This is the front that an electrician sees and touches on a three-pole breaker; 100,000 are made a year. From the centre of the breaker's mounting face (x across, y up, z out), it sits on a deck at z = 72, about 106 x 164 mm, and is held by 3.5 mm tapping screws at 97.5 x 109. A handle turns about y = −4.3, z = 47, from 18 degrees up to 12.2 degrees down, with a 13.2 x 11.2 knob on a curved skirt of radius 42 and width 17.4. A 5.6 mm button at x = −23.5, y = −36 is pushed outward by a light spring, and its collar must stop at z = 83.8. Drivers must reach screws at x = ±17.5, y = ±63 and ±71, and M8 bolts at x = 0 and ±35, y = ±73. Phase barriers slide into dovetail grooves, 5 mm deep, in both ends at x = ±17.5.

Knocks from tools and the need for a flame-retardant front point to polycarbonate, V0 grade. It is injection moulded with walls of about 2.2 mm and 1 degree of draft.

The front steps up from z = 82 at the ends to 86 in the middle, and to 91.5 round the handle. That last step makes room for the skirt. The slot is 14.5 x 39 mm, narrower than the skirt, so the skirt closes it from behind. The slot's end walls are cut to radius 42.4 and follow the skirt at 0.4 mm.

One oblong opening, 9.6 mm wide, serves each pair of neighbouring screws. Open bays at both ends leave the terminal bolts free. The button's hole is 0.5 mm larger than the button, and the flat inner face round it, at z = 83.8, is the collar's stop. The cover's own screws sit in side notches at z = 75.5, which keeps them short.

The part in CadQuery (millimetres):

```python
"""Face cover."""

from math import hypot, radians, tan
import cadquery as cq

WIDTH, LENGTH, PITCH, DRAFT = 107, 165, 35, 1
POLES = (-PITCH, 0, PITCH)
SIDES = (-1, 1)
BASE_TOP = 44
DECK = 72
SHOULDER = 82
FACE = 86
SURROUND_TOP = 91.5
WALL = 2.2
FACE_L, SURROUND, SLOT, PANEL = 101.5, (22.5, 51), (14.5, 39), (38.5, 58.5)
BAY_W, BAY_Y, BAY_R = 19.7, 61.3, 3.5  # terminal bays of the covers, at the base's rim
GROOVE_MOUTH, GROOVE_W, GROOVE_DEPTH = 3, 4.8, 5  # dovetails for phase barriers
MOUNT = (35, 126)
COVER_SCREWS, FACE_SCREWS = (35, 142), (97.5, 109)
OBLONG_W, NOTCH_W, NOTCH_Z = 9.6, 7.6, 75.5
BUTTON, BUTTON_D = (-23.5, -36), 5.6
YOKE = (-4.3, 47)  # the handle's pivot: y, z
SKIRT_R = 42
SKIRT_W = 17.4


def outline(corners, level, inset=0):
    """A clockwise polygon, moved inwards by inset; a corner's third number is its own radius."""
    arcs = []
    for (x0, y0, _), (x, y, r), (x1, y1, _) in zip(corners[-1:] + corners[:-1], corners, corners[1:] + corners[:1]):
        a, b = hypot(x - x0, y - y0), hypot(x1 - x, y1 - y)
        ux, uy, vx, vy = (x - x0) / a, (y - y0) / a, (x1 - x) / b, (y1 - y) / b
        cross, dot = ux * vy - uy * vx, ux * vx + uy * vy
        side = 1 if cross < 0 else -1  # 1 at outer corners, -1 at inner ones
        r -= side * inset
        # towards the inside, along the corner's bisector
        nx, ny = (uy + vy) / (1 + dot), (-ux - vx) / (1 + dot)
        x, y = x + inset * nx, y + inset * ny
        trim = r * abs(cross) / (1 + dot)
        reach = side * r * (1 - 1 / hypot(nx, ny))
        arcs.append((
            (x - trim * ux, y - trim * uy),
            (x + reach * nx, y + reach * ny),
            (x + trim * vx, y + trim * vy),
        ))
    path = cq.Workplane("XY", origin=(0, 0, level)).moveTo(*arcs[-1][2])
    for start, middle, end in arcs:
        path = path.lineTo(*start).threePointArc(middle, end)
    return path.wire().val()


def taper(corners, neutral, start, end):
    """A prism between two levels, with draft from the neutral level."""
    wires = [outline(corners, z, abs(z - neutral) * tan(radians(DRAFT))) for z in (start, end)]
    return cq.Workplane(obj=cq.Solid.makeLoft(wires, True))


def symmetric(half):
    return half + [(-x, *rest) for x, *rest in reversed(half) if x]


def level(z):
    return cq.Workplane("XY", origin=(0, 0, z))


def drafted(places, size, start, end, radius=0.7):
    """Pockets or ribs that narrow from the level start to the level end."""
    sketch = cq.Sketch().rect(*size)
    if radius:
        sketch = sketch.vertices().fillet(radius + abs(end - start) * tan(radians(DRAFT)))
    return level(start).pushPoints(places).placeSketch(sketch).extrude(end - start, taper=DRAFT)


def cored(places, diameter, start, end):
    """Round holes or bosses that narrow from the level start to the level end."""
    return level(start).pushPoints(places).circle(diameter / 2).extrude(end - start, taper=DRAFT)


def four(spacing, x=0):
    return [(x + i * spacing[0] / 2, j * spacing[1] / 2) for j in SIDES for i in SIDES]


def pair(x, *ys):
    return [(s * x, y) for s in SIDES for y in ys]


MIDDLE = [(0, 0)]


def case_plan():
    """The case at the base's rim: barrier grooves and terminal bays."""
    end, root = LENGTH / 2, LENGTH / 2 - GROOVE_DEPTH
    flank = [(PITCH / 2 - GROOVE_MOUTH / 2 + 0.2, end, 1.1), (PITCH / 2 - GROOVE_W / 2, root, 0.2)]
    half = [(BAY_W / 2, BAY_Y, BAY_R), (BAY_W / 2, end, 1.3)] + flank
    pole = [(-x, y, r) for x, y, r in reversed(half)] + half
    top = [(-WIDTH / 2, root, 1.3), *[(p + x, y, r) for p in POLES for x, y, r in pole], (WIDTH / 2, root, 1.3)]
    return top + [(x, -y, r) for x, y, r in reversed(top)]


def width(z):
    return WIDTH - 2 * (z - BASE_TOP) * tan(radians(DRAFT))


cover = taper(case_plan(), BASE_TOP, DECK, SHOULDER)
cover = cover.union(drafted(MIDDLE, (width(SHOULDER), FACE_L), SHOULDER, FACE, radius=0))
cover = cover.faces(">Z").edges().fillet(0.8)
cover = cover.union(drafted(MIDDLE, SURROUND, FACE, SURROUND_TOP, radius=1))
cover = cover.faces(">Z").edges().fillet(0.7)
cover = cover.cut(drafted(pair((SURROUND[0] + PANEL[0] + 1) / 2, 0), PANEL, FACE, FACE - 0.5, radius=0.3))  # rating panels

oblongs = (
    level(SHOULDER)
    .rarray(PITCH, (MOUNT[1] + COVER_SCREWS[1]) / 2, 2, 2)
    .slot2D((COVER_SCREWS[1] - MOUNT[1]) / 2 - 0.6 + OBLONG_W, OBLONG_W, 90)
    .extrude(DECK - SHOULDER, taper=DRAFT)
)
notches = (
    level(SHOULDER)
    .rarray(FACE_SCREWS[0] + 10, FACE_L + NOTCH_W, 2, 2)
    .slot2D(10 + NOTCH_W, NOTCH_W)
    .extrude(NOTCH_Z - SHOULDER, taper=DRAFT)
)
cover = cover.cut(oblongs).cut(notches)

# hollow back
cover = cover.cut(drafted(MIDDLE, (width(DECK) - 2 * WALL, FACE_L - 2 * WALL), DECK, FACE - WALL))
quarter = [(12, 58.6, 1), (14.5, 56.2, 1), (20.5, 56.2, 1), (23, 58.6, 1), (43, 58.6, 1)]
hollow = taper(symmetric(quarter + [(x, -y, r) for x, y, r in reversed(quarter)]), DECK, DECK, SHOULDER - WALL)
corner_hollows = (
    level(DECK)
    .pushPoints(four((FACE_SCREWS[0] + 0.4, 135)))
    .placeSketch(cq.Sketch().rect(3.2, 14).vertices().fillet(1))
    .extrude(SHOULDER - WALL - DECK, taper=DRAFT)
)
cover = cover.cut(hollow).cut(corner_hollows)
cover = cover.cut(drafted(MIDDLE, (SKIRT_W + 1, SURROUND[1] - 2 * WALL), FACE - WALL, SURROUND_TOP - 2, radius=0))
cover = cover.union(drafted([(0, s * (SLOT[1] + 1.6) / 2) for s in SIDES], (SKIRT_W + 2, 1.6),
                            SURROUND_TOP - 2, SHOULDER, radius=0))
# the slot's end walls follow the handle's skirt
cover = cover.cut(
    cq.Workplane("YZ").center(*YOKE).circle(SKIRT_R + 0.4).extrude((SKIRT_W + 0.7) / 2, both=True)
)
cover = cover.cut(drafted(MIDDLE, SLOT, SURROUND_TOP - 2, SURROUND_TOP, radius=0))
cover = cover.cut(cored(four(FACE_SCREWS), 4.1, DECK, NOTCH_Z))
cover = cover.cut(cored([BUTTON], BUTTON_D + 0.5, FACE - WALL, FACE))

result = cover
```
